Four of these rods hold the two end caps of an air cylinder against its barrel. Positions are from the front mounting face; the rear one is at 265 mm.
- An M6 nut sits in each cap. Its inner end bears on the cap 26.2 mm below that cap's mounting face.
- From outside, the machine's mounting screws enter the same nuts to a depth of 16 mm and must not touch the rod.
- Between the nuts the rod passes 6.4 mm holes.
- Tightening pulls 4.2 kN; an overtightened mounting screw can raise this to 6.7 kN.
- The rod is exposed to factory air, -20 to +80 °C.
- Yearly need: 48,000.

A plain pull and 48,000 a year suit drawn C45 wire, cut to length, with rolled threads and zinc plating. Rolling raises M6 from a 5.4 mm shank, so no metal is cut away and the whole rod passes the 6.4 mm holes.

The length is 230 mm. With the rod centred, each end lies 17.5 mm below its mounting face, 1.5 mm clear of the deepest screw, and 8.7 mm of thread sits in each nut.

The thread is the weakest section at 20.1 mm². It carries 4.17 kN at 207 MPa and the 6.7 kN case at 333 MPa, below the yield of cold-drawn C45. Threads are only 10.5 mm long, so the rod can run at most 1.8 mm further into one nut. That would still put its end 0.3 mm into the deepest screw's reach, so it must be centred at assembly. A 0.5 mm chamfer starts each end.

The model, in CadQuery:

```python
"""Tie rod; z runs rearward from its front end, which lies 17.5 mm behind the front mounting face."""

import cadquery as cq

STROKE = 160
BODY_L = 105 + STROKE  # ISO 15552, over the cap faces
LEAD_IN = 0.5
TIE_D, TIE_THREAD_D, TIE_THREAD_L = 5.4, 6, 10.5  # rolled M6; the thread is short, so that the rod can't run far into one nut
TIE_END_Z = 17.5  # leaves the mounting screws the 16 mm depth of ISO 15552
TIE_L = BODY_L - 2 * TIE_END_Z

result = (
    cq.Workplane("XY")
    .circle(TIE_THREAD_D / 2)
    .extrude(TIE_THREAD_L)
    .faces(">Z")
    .workplane()
    .circle(TIE_D / 2)
    .extrude(TIE_L - 2 * TIE_THREAD_L)
    .faces(">Z")
    .workplane()
    .circle(TIE_THREAD_D / 2)
    .extrude(TIE_THREAD_L)
    .faces("<Z or >Z")
    .edges()
    .chamfer(LEAD_IN)
)
```
